Each of the two throwing wheels in a dog ball launcher needs a lower housing that holds its motor and guards the wheel, so 60,000 are wanted a year, one design for left and right. Take the wheel's centre as datum, z up its axis and x away from the ball's barrel, whose wall reaches x −40.5: the wheel is 111 mm across and 30 mm wide, with a skirt of 20 mm inner radius down to z −21, which has two opposite notches 5 mm wide up to z −15, and the motor's face lies at z −25.5, with a 13 mm pilot and two M3 holes 25 mm apart along y. An upper cover closes on it at z 0 with a lip of 59.1 mm radius, 2 mm high, and four 2.9 mm screws at radius 64.5 mm, ±55 and ±115 deg from x; two rubber bushes with 8.5 mm waists hold it at x −36.5, y ±32, z −33. A throw loads the motor with 71 N along x, the motor runs warm, and in use the axis leans 21 deg along y, so saliva collects at one side.

The motor's heat and the 71 N pull rule out a soft plastic. Glass-filled nylon, PA6-GF30, keeps the motor square to the wheel, and moulding gives the housing its ribs and mounts at no extra cost.

The form is a cup with 3 mm walls and a 58 mm inner radius, which leaves 2.2 mm round the wheel. It is cut open toward the barrel at x −38.5. Rings and radial ribs 2.2 mm high stiffen the floor outside. The motor's pilot centres in the floor, and two screws hold it from inside.

Two ears hang below the floor. Their slots open at the end, so the bushes slide in by their waists.

A collar 3 mm high stands inside the wheel's skirt and overlaps it by 1.5 mm. Saliva thrown off the wheel must turn twice to reach the motor's shaft, except at the skirt's two notches: they reach 4.5 mm above the collar, and a splash can pass straight through them. A higher collar would bar the key for the wheel's set screw, which comes in through a notch 2 mm above it, so the motor must be ordered with a rubber-sealed front bearing.

There are two drain spouts with 5 mm bores, at y ±54.5. Only the lower one works on a given side, but with both the same moulding fits left and right. A recess 2.2 mm deep in the rim takes the cover's lip.

CAD program (CadQuery, mm):

```python
"""Motor carrier."""

import math
import cadquery as cq

WALL = 3  # mouldings
RIB = 1.6
DRAFT = 1
RIB_DRAFT = 0.6
PILOT = 2.3
BOSS_D = 6.5
PILOT_DEPTH = 8.5
SKIRT_R = 20
MOTOR_PILOT = 13
MOTOR_HOLES = 25
GUARD_R = 58
GUARD_EDGE = -38.5
CARRIER_DEPTH = 25.5
SPOUT_R, SPOUT_D, SPOUT_L = 54.5, 5, 8  # drains the carrier at its lowest point
GUARD_SCREW_R = 64.5
GUARD_SCREW_ANGLES = (55, 115, -115, -55)
EAR_X, EAR_Y, EAR_Z, EAR_W, EAR_T, GUARD_RIB = -36.5, 32, 33, 16, 2.2, 2.2
GROMMET_D = 12
GROMMET_WAIST = 8.5


def lean(height, angle=DRAFT):
    return height * math.tan(math.radians(angle))


def Peg(top_d, height, angle=RIB_DRAFT):
    """A drafted round boss or hole whose narrow end lies at the location and which reaches down from it."""
    return cq.Workplane(obj=cq.Solid.makeCone(
        top_d / 2 + lean(height, angle), top_d / 2, height, pnt=cq.Vector(0, 0, -height)))


def blade(length, thick, height):
    """A drafted rib whose top edge lies along x at the origin."""
    return (
        cq.Workplane("XY", origin=(0, 0, -height))
        .rect(length + 2 * lean(height, RIB_DRAFT), thick + 2 * lean(height, RIB_DRAFT))
        .workplane(offset=height)
        .rect(length, thick)
        .loft(ruled=True)
    )


def turned(*points):
    """The solid of revolution about z of an outline of (r, z) points."""
    return cq.Workplane("XZ").polyline(points).close().revolve(360, (0, 0, 0), (0, 1, 0))


def guard_edge():
    """The drafted plane at which a guard is open toward the barrel."""
    tilt = math.radians(DRAFT)
    return cq.Plane(origin=(GUARD_EDGE, 0, 0), xDir=(0, 1, 0), normal=(math.cos(tilt), 0, math.sin(tilt)))


def guard_half(depth):
    """A ribbed cup, open at z = 0, with two slotted ears for isolators."""
    ear_h = EAR_Z + GROMMET_D / 2 - depth
    ear = (
        blade(EAR_W, EAR_T, ear_h + 1)
        .rotate((0, 0, 0), (0, 0, 1), 90)
        .rotate((0, 0, 0), (1, 0, 0), 180)
        .translate((0, 0, -ear_h))
    )
    for side in (1, -1):
        gusset = (
            cq.Workplane("XY", origin=(0, side * (EAR_W / 2 - 1.1), 1 - ear_h))
            .moveTo(1, 0)
            .rect(2, RIB - 0.4)
            .workplane(offset=ear_h - 0.5)
            .moveTo(7.5, 0)
            .rect(15, RIB)
            .loft(ruled=True)
        )
        ear = ear.union(gusset)
    waist = GROMMET_WAIST / 2
    slot = (
        cq.Workplane("YZ", origin=(0, 0, depth - EAR_Z))
        .moveTo(-waist, 0)
        .threePointArc((0, waist), (waist, 0))
        .lineTo(waist + lean(8, 3), -8)
        .lineTo(-waist - lean(8, 3), -8)
        .close()
        .extrude(WALL, both=True)
    )
    ear = ear.cut(slot)

    guard = turned(
        (0, -depth), (GUARD_R + WALL - lean(depth), -depth), (GUARD_R + WALL, 0), (GUARD_R, 0),
        (GUARD_R - lean(depth - WALL), WALL - depth), (0, WALL - depth),
    ).edges("<Z").fillet(2.5)

    ribs = (
        cq.Workplane("XY", origin=(0, 0, -depth))
        .polarArray(39.5, 0, 360, 10)
        .rect(35, RIB)
        .extrude(-GUARD_RIB)
    )
    for r in (22, 42):
        ribs = ribs.union(
            cq.Workplane("XY", origin=(0, 0, -depth))
            .circle(r + RIB / 2)
            .circle(r - RIB / 2)
            .extrude(-GUARD_RIB)
        )
    ribs = ribs.cut(
        cq.Workplane("XY", origin=(0, 0, -depth))
        .pushPoints([(EAR_X, EAR_Y), (EAR_X, -EAR_Y)])
        .rect(34, EAR_W + 4)
        .extrude(-GUARD_RIB)
    )

    guard = guard.union(ribs).intersect(cq.Workplane(guard_edge()).rect(200, 200).extrude(120))
    for y in (EAR_Y, -EAR_Y):
        guard = guard.union(ear.translate((EAR_X, y, -depth)))
    return guard


def spout_pegs(top_d, height):
    """A peg standing upward from the mouth of each spout."""
    return (
        Peg(top_d, height)
        .rotate((0, 0, 0), (1, 0, 0), 180)
        .translate((0, SPOUT_R, -CARRIER_DEPTH - SPOUT_L))
        .mirror("XZ", union=True)
    )


def guard_lug(height):
    """A screw boss tied to the outside of a guard's rim."""
    r = BOSS_D / 2 + 0.2
    boss = cq.Workplane(obj=cq.Solid.makeCone(r, r + lean(height), height, pnt=cq.Vector(0, 0, -height)))
    tie = blade(3, 3.6, height).rotate((0, 0, 0), (1, 0, 0), 180).translate((-r, 0, -height))
    return boss.union(tie)


floor = WALL - CARRIER_DEPTH
carrier = guard_half(CARRIER_DEPTH)
carrier = carrier.union(
    turned((SKIRT_R - 3, floor), (SKIRT_R - 1.4, floor), (SKIRT_R - 1.5, floor + 3), (SKIRT_R - 2.9, floor + 3))
)  # labyrinth

lug = guard_lug(PILOT_DEPTH).cut(cq.Workplane("XY").circle(PILOT / 2).extrude(-(PILOT_DEPTH + 1)))
for angle in GUARD_SCREW_ANGLES:
    carrier = carrier.union(lug.translate((GUARD_SCREW_R, 0, 0)).rotate((0, 0, 0), (0, 0, 1), angle))

carrier = carrier.cut(cq.Workplane("XY").circle(GUARD_R + 1.2).extrude(-2.2))  # takes the cover's lip

# two spouts, since the carrier serves both sides: the lower one drains it
carrier = carrier.union(spout_pegs(SPOUT_D + 2.6, SPOUT_L + 1))
carrier = carrier.cut(spout_pegs(SPOUT_D, SPOUT_L + WALL + 1))

# 555 motor face: pilot 13, two M3 at 25
motor_face = cq.Workplane("XY", origin=(0, 0, floor))
carrier = (
    carrier.copyWorkplane(motor_face)
    .hole(MOTOR_PILOT + 0.1, WALL + 1)
    .copyWorkplane(motor_face)
    .pushPoints([(0, MOTOR_HOLES / 2), (0, -MOTOR_HOLES / 2)])
    .hole(3.4, WALL + 1)
)

result = carrier
```
